Design the left steering knuckle of a small snow robot; 30 a year. It turns on a 10 mm shoulder pin through a suspension boss that is 89 mm long over its bushes and is held by plates of 17 mm radius about the pin. From the middle of that boss, the wheel's stub axle lies 45 mm back and 20.5 mm down, points outboard and has a 14 mm spigot. A tie-rod ball sits 67 mm back, 19 mm inboard and 34 mm up, with an M6 stud that points upward from a shoulder 11 mm above the ball. The wheel's middle is 68 mm outboard of the pin and its tyre begins at 30 mm; over bumps it pushes up with about 930 N. The knuckle steers about 25° each way in salt slush.

The wheel's offset, 82 mm in all, tries to tip the knuckle: 930 N × 82 mm = 76 N m. Holding the pin above and below the boss, 95 mm apart, turns that into about 800 N at each hole.

So it is a clevis, laser-cut from 5 mm S355 and bent into a U, with 90 mm between its leaves. The web's inner face lies 19 mm from the pin and passes the suspension's plates with 2 mm to spare at any lock; its outer face, at 24 mm, stays clear of the tyre.

The stub's spigot goes through the web, where it is welded. The wheel's load acts 44 mm out from there. Even if all 41 N m went through one net section, 62 mm wide and 5 mm thick, it would reach 160 MPa.

The upper leaf runs on into the steering arm, which saves a separate lever, and the ball hangs under it. Pin and spigot holes are finished in a jig after bending, since bending would shift them.

The model, in build123d:

```python
"""Left knuckle. The origin lies on the pin's axis in the top face of the upper leaf, 50 mm above the boss's middle; x runs back, z up along the pin and, once mirrored, -y outboard."""

import math
from build123d import *

Y = Vector(0, 1, 0)
Z = Vector(0, 0, 1)
ORIGIN = Vector(0, 0, 0)
RAKE, DECK_HEIGHT = 7, 432
CHASSIS = Pos(0, 0, DECK_HEIGHT) * Rot(0, -RAKE, 0)


def on_chassis(x, z):
    """A place counted from the ground, in the sizes of the chassis."""
    return (CHASSIS.inverse() * Pos(x, 0, z)).position


THICK_BEND = 1.5  # inside radius over thickness, in 5 mm plate
PIN = 10
TUBE_R = 36
FRONT_TYRE_R = 148
FRONT_AXLE = on_chassis(5, FRONT_TYRE_R)
WISHBONE_FRONT = -111
KINGPIN_X = WISHBONE_FRONT + TUBE_R
KINGPIN_TOP = -212
KINGPIN_L = 100
KNUCKLE_T, KNUCKLE_WEB, KNUCKLE_SPIGOT = 5, 24, 14
TRAIL = FRONT_AXLE.X - KINGPIN_X
STEER_ARM = 67
STEER_IN = 19


def rod(d, start, way, length, mode=Mode.ADD):
    with Locations(Plane(start, z_dir=way)):
        Cylinder(d / 2, length, align=(Align.CENTER, Align.CENTER, Align.MIN), mode=mode)


def bore(d, start, way, depth):
    rod(d, start, way, depth, Mode.SUBTRACT)


def prism(plane, sketch, length, mode=Mode.ADD):
    extrude(plane * sketch, length, dir=plane.z_dir, mode=mode)


def wrapped(*circles):
    """The outline that a band takes round circles (x, y, r), listed counter-clockwise."""
    corners = []
    for (x0, y0, r0), (x1, y1, r1) in zip(circles, circles[1:] + circles[:1]):
        out = math.atan2(y1 - y0, x1 - x0) - math.acos((r0 - r1) / math.hypot(x1 - x0, y1 - y0))
        corners.append((out, (x0 + r0 * math.cos(out), y0 + r0 * math.sin(out)), (x1 + r1 * math.cos(out), y1 + r1 * math.sin(out))))
    with BuildSketch() as sketch:
        with BuildLine():
            for (x, y, r), (before, _, arrives), (after, leaves, reaches) in zip(circles, corners[-1:] + corners, corners):
                if r:
                    half = before + (after - before) % math.tau / 2
                    ThreePointArc(arrives, (x + r * math.cos(half), y + r * math.sin(half)), leaves)
                Line(leaves, reaches)
        make_face()
    return sketch.sketch


def beside(line, gap):
    """The line that runs a gap to the left of a line of points."""
    ways = [(Vector(b) - Vector(a)).normalized() for a, b in zip(line, line[1:])]
    lefts = [Z.cross(way) for way in (ways[0], *ways, ways[-1])]
    return [tuple(Vector(p) + (a + b) * gap / (1 + a.dot(b)))[:2] for p, a, b in zip(line, lefts, lefts[1:])]


def folded(line, t, r):
    """The section of a sheet that lies to the left of a line of points, bent with the inside radius r."""
    other = beside(line, t)
    with BuildSketch() as sketch:
        Polygon(*line, *reversed(other), align=None)
        for k in range(1, len(line) - 1):
            turns_left = (Vector(line[k]) - Vector(line[k - 1])).cross(Vector(line[k + 1]) - Vector(line[k])).Z > 0
            for corner, radius in ((line[k], r + t * turns_left), (other[k], r + t * (not turns_left))):
                fillet(sketch.vertices().sort_by_distance((*corner, 0))[0], radius)
    return sketch.sketch


s = -1

low, bend, rear = -KINGPIN_L, KNUCKLE_WEB - (1 + THICK_BEND) * KNUCKLE_T, TRAIL + 16
with BuildPart() as clevis:
    section = folded([(bend - 1, low), (KNUCKLE_WEB, low), (KNUCKLE_WEB, 0), (bend - 1, 0)], KNUCKLE_T, THICK_BEND * KNUCKLE_T)
    prism(Plane.YZ.offset(-15), section, rear + 15)
    prism(Plane.XY.offset(low), wrapped((0, 0, 15), (rear, bend - 5, 0), (rear, bend, 0), (-15, bend, 0)), KNUCKLE_T)
    prism(Plane.XY.offset(-KNUCKLE_T), wrapped((0, 0, 15), (STEER_ARM, -STEER_IN, 10), (rear, bend - 1, 0), (-15, bend - 1, 0)), KNUCKLE_T)
    bore(PIN, ORIGIN, -Z, KINGPIN_L)
    bore(6, (STEER_ARM, -STEER_IN, 0), -Z, KNUCKLE_T)
    bore(KNUCKLE_SPIGOT, (TRAIL, KNUCKLE_WEB, FRONT_AXLE.Z - KINGPIN_TOP), -Y, KNUCKLE_T)
    if s < 0:
        mirror(about=Plane.XZ, mode=Mode.REPLACE)

result = clevis.part
```
